A bag guide, which is a 3.4 mm steel plate, hangs on a horizontal 8 mm rod. Design the piece that joins the plate to the rod's plain bearing.

Datum: the rod's axis and the plate's face. The bearing is bought: 10 mm outside, 25 mm long, with a flange 15 mm across and 1 mm thick at one end. It is pressed in, and its flange should be trapped against the plate. The plate has an M3 thread 10 mm below the axis; the screw comes from the piece's side.

Free room is 9.5 mm in front of and behind the axis, 11 mm above, 24 mm below and 45 mm along the rod. The plate is driven by a screw 35.5 mm below the rod with up to 10 N. The place is dry and dusty. One per machine, 120 a year.

The drive acts 35.5 mm below the rod and tilts the plate about the block's lower edge, 14.2 mm below it. The screw is 4.2 mm above that edge and sees 10 N × 21.3 / 4.2 = 51 N, which an M3 holds easily. A small milled block of 6061-T6 is enough: 22.2 mm high, 15.9 mm deep and 16.7 mm long.

It reaches 8 mm above the axis and 14.2 mm below, inside the room given. The 10 mm bore has a lead-in for pressing the bearing.

The face toward the plate is stepped back 1 mm around the bore, the thickness of the flange. The flange fills that step, and the land left at the bottom, where the screw passes, bears on the plate. One screw therefore clamps both block and bearing. With a length of 16.7 mm, a stock M3 × 20 screw reaches 3.3 mm into the plate, nearly its full thickness.

The part in CadQuery (millimetres):

```python
"""Slider. The origin is on the rod's axis in the plate's face; x points up, and z along the rod toward the plate."""

import cadquery as cq

CLEAR = {2.5: 2.9, 3: 3.4, 4: 4.5, 5: 5.5, 6: 6.6}
LEAD_IN = 0.4
SLIDER_W, SLIDER_H, SLIDER_TOP, SLIDER_L, SLIDER_BORE, SLIDER_SCREW = 15.875, 22.225, 8, 16.7, 10, 10
SLIDE_FLANGE = (15, 1)
SLIDER_STEP = SLIDE_FLANGE[0] / 2 + 0.2
length = SLIDER_L

step = cq.Workplane("XY", origin=(-SLIDER_STEP, 0, -SLIDE_FLANGE[1])).box(
    SLIDER_H, SLIDER_W, SLIDE_FLANGE[1], centered=(False, True, False)
)

slider = (
    cq.Workplane("XY", origin=(SLIDER_TOP - SLIDER_H / 2, 0, -length))
    .box(SLIDER_H, SLIDER_W, length, centered=(True, True, False))
    .cut(step)
    .copyWorkplane(cq.Workplane("XY", origin=(0, 0, -SLIDE_FLANGE[1])))
    .pushPoints([(0, 0)])
    .cskHole(SLIDER_BORE, SLIDER_BORE + 2 * LEAD_IN, 90)
    .copyWorkplane(cq.Workplane("XY"))
    .pushPoints([(-SLIDER_SCREW, 0)])
    .hole(CLEAR[3])
)

result = slider
```
